On a welding robot's turret a 16 kg wire spool, up to 300 mm in diameter, turns on a level spindle, and this piece both backs up the spindle's sheet-metal stand and holds the start of the wire's conduit. Measured from the spool's axis, the stand's back is 92 mm wide, with four M8 screws 157 and 181 mm below, 32 mm to either side, and the spindle is held by an M10 screw on the axis and an M8 screw 41 mm above. The conduit begins about 210 mm from the axis, to the rear and above, clear of the spool; the spool's middle stands 97 mm out from the spindle's foot, and 400 are needed a year.

The overhung spool bends the stand's foot outward, and the conduit needs a point beyond the spool's rim. One flat plate can do both, so it is laser cut from 5 mm S235 and powder coated, with no bends.

The lower part is 88 mm wide, lies against the stand's back and shares all six of its screws. With spindle and hub the load is about 17 kg, 99 mm out from the plate's middle: 17 × 9.81 × 0.099 = 16.5 N·m. At the upper row of foot screws, 70 mm of width is left. Even if the plate took everything there, it would see 16,500 / (70 × 5² / 6) = 57 MPa, and about twice that in a hard swing, well below the 235 MPa yield.

The upper part reaches back and up as an arm. A Ø9 hole lies 210 mm from the axis, 60 mm beyond a 300 mm spool's rim, and two Ø6 holes follow along the tip for the conduit's fitting.

The model, in CadQuery:

```python
"""Guide arm."""

import cadquery as cq


def corners(length, width):
    return [(-length / 2, -width / 2), (length / 2, -width / 2), (length / 2, width / 2), (-length / 2, width / 2)]


CLEAR = {3: 3.4, 4: 4.5, 5: 5.5, 6: 6.6, 8: 9, 10: 11, 14: 15.5, 16: 18}

SPOOL_Z = 459
STAND_FOOT_Z = 290
SPOOL_TAPS = corners(64, 24)
STAND_Y = (-192, 63)
STAND_SCREWS = [(0, 0), (0, 41)]
STAND_HOLES = [(x, STAND_FOOT_Z - SPOOL_Z + y, CLEAR[8]) for x, y in SPOOL_TAPS] + [(*STAND_SCREWS[0], CLEAR[10]), (*STAND_SCREWS[1], CLEAR[8])]
GUIDE_SHEET, GUIDE_HALF = 5, 44  # the guide arm runs down behind the stand and stiffens its foot
GUIDE_ARM = [(GUIDE_HALF, STAND_Y[0]), (GUIDE_HALF, 60), (-25, 66), (-103, 111), (-190, 111), (-202, 86), (-228, 63), (-217, 51), (-200, 61), (-63, -22), (-GUIDE_HALF, -30), (-GUIDE_HALF, STAND_Y[0])]
GUIDE_HOLES = [(-186, 98, 9), (-196, 82, 6), (-211, 66, 6)]


sheet = cq.Workplane("XY").polyline(GUIDE_ARM).close().extrude(GUIDE_SHEET).edges("|Z").fillet(2)

for x, y, d in GUIDE_HOLES + STAND_HOLES:
    sheet = sheet.cut(cq.Workplane("XY").moveTo(x, y).circle(d / 2).extrude(GUIDE_SHEET))

result = sheet
```
